Design one blade of a two-blade folding propeller that turns clockwise seen from above. The quadcopter hovers at full load with 11 N per blade; the peak is 22.5 N, at up to 5,000 rpm. The motor gives the pair 0.8 N m continuously and 1.5 N m at peak. The blade swings on a 6.03 mm steel pin, parallel to the motor shaft and 22 mm from it. Between the plates that hold the pin, washers 14 mm across leave 4.4 mm for the root. The nearest neighbouring rotor has its hub 602 mm away and the same diameter, and the discs must not meet. Centrifugal force opens the blades. They fly in rain and dust from -20 to 50 °C. 80,000 a year.

Long blades hover on less power, and the neighbour limits the radius to 301 mm. I stop at 266.5 mm, which leaves 69 mm between the discs.

Over the outer half the twist gives a nearly constant pitch: 2π × 182 × tan 12.5° = 254 mm per turn, 160 mm out from the pin. The chord is widest, 54 mm (51 mm seen from above), 58 mm out from the pin and narrows to about 9 mm at the tip. Thickness falls from 3.8 to 1.2 mm, which keeps mass near the pin.

A blade of about 25 g, centred 120 mm from the shaft, pulls about 0.025 × 0.12 × 524² = 825 N. The root is a disc 15.6 mm across and 4.4 mm thick with a 6.2 mm bore. The neck just outside it, about 36 mm², carries 23 MPa in tension, and lift adds bending; strength and fatigue are to be tested. Injection moulding repeats the twisted shape closely, and the mould parts along the leading and trailing edges.

CAD program (CadQuery, mm):

```python
"""Propeller blade CW."""

import math
import cadquery as cq

PIVOT_D = 6
BLADE_BOSS = 15.6
BLADE_ROOT = 4.4
BLADE_ROWS = [(5, 5.5, -5.5, 3.8, 0, 0), (12, 7, -7.5, 3.8, 1, 0), (20, 9.5, -13, 3.8, 9, 1.2), (30, 13, -25, 3.7, 17, 3.2), (42, 15, -35, 3.6, 20, 4.6),
              (58, 15, -36, 3.4, 20, 5.4), (85, 14, -32, 3.1, 18.5, 5.8), (120, 13, -26, 2.8, 16, 5.6), (160, 11, -20, 2.4, 12.5, 5.0),
              (200, 8.5, -15, 2.0, 10.5, 4.4), (228, 6, -12, 1.7, 9, 4.0), (240, 3, -11, 1.4, 8.5, 3.6), (244.5, -1, -10, 1.2, 8.5, 3.0)]


def tan(degrees):
    return math.tan(math.radians(degrees))


def blade_section(row, hand):
    """Points on a section's camber line from leading to trailing edge, each with its half thickness."""
    x, lead, trail, thick, pitch, height = row
    chord, points = lead - trail, []
    for s in (0, 0.04, 0.12, 0.3, 0.55, 0.8, 1):
        camber = 4 * s * (1 - s) * 0.045 * chord * min(pitch / 9, 1)
        half = 0.45 + (thick / 2 - 0.45) * 2.6 * math.sqrt(s) * (1 - s)
        points.append((cq.Vector(x, hand * (lead - s * chord), height - s * chord * tan(pitch) + camber), half))
    return points


def blade(hand):
    """Origin on the pivot. Hand 1 turns anticlockwise seen from above. Blades are paired by their moment about the pivot, within 2 g mm."""
    sections = []
    for row in BLADE_ROWS:
        upper, lower = ([p + cq.Vector(0, 0, s * half) for p, half in blade_section(row, hand)] for s in (1, -1))
        steps = [float(i) for i in range(len(upper))]
        sections.append(cq.Wire.assembleEdges([
            cq.Edge.makeSpline(upper, parameters=steps),
            cq.Edge.makeLine(upper[-1], lower[-1]),
            cq.Edge.makeSpline(lower[::-1], parameters=steps),
            cq.Edge.makeLine(lower[0], upper[0]),
        ]))
    wing = cq.Workplane(obj=cq.Solid.makeLoft(sections))

    bore, rim, half = (PIVOT_D + 0.2) / 2, BLADE_BOSS / 2, BLADE_ROOT / 2
    end = rim - half * tan(2)
    boss = (
        cq.Workplane("XZ")
        .polyline([(bore, -half), (end, -half), (rim, 0), (end, half), (bore, half)])
        .close()
        .revolve(360, (0, 0), (0, 1))
        .rotate((0, 0, 0), (0, 0, 1), 180)
    )
    return wing.union(boss)


result = blade(1).mirror("XZ")
```
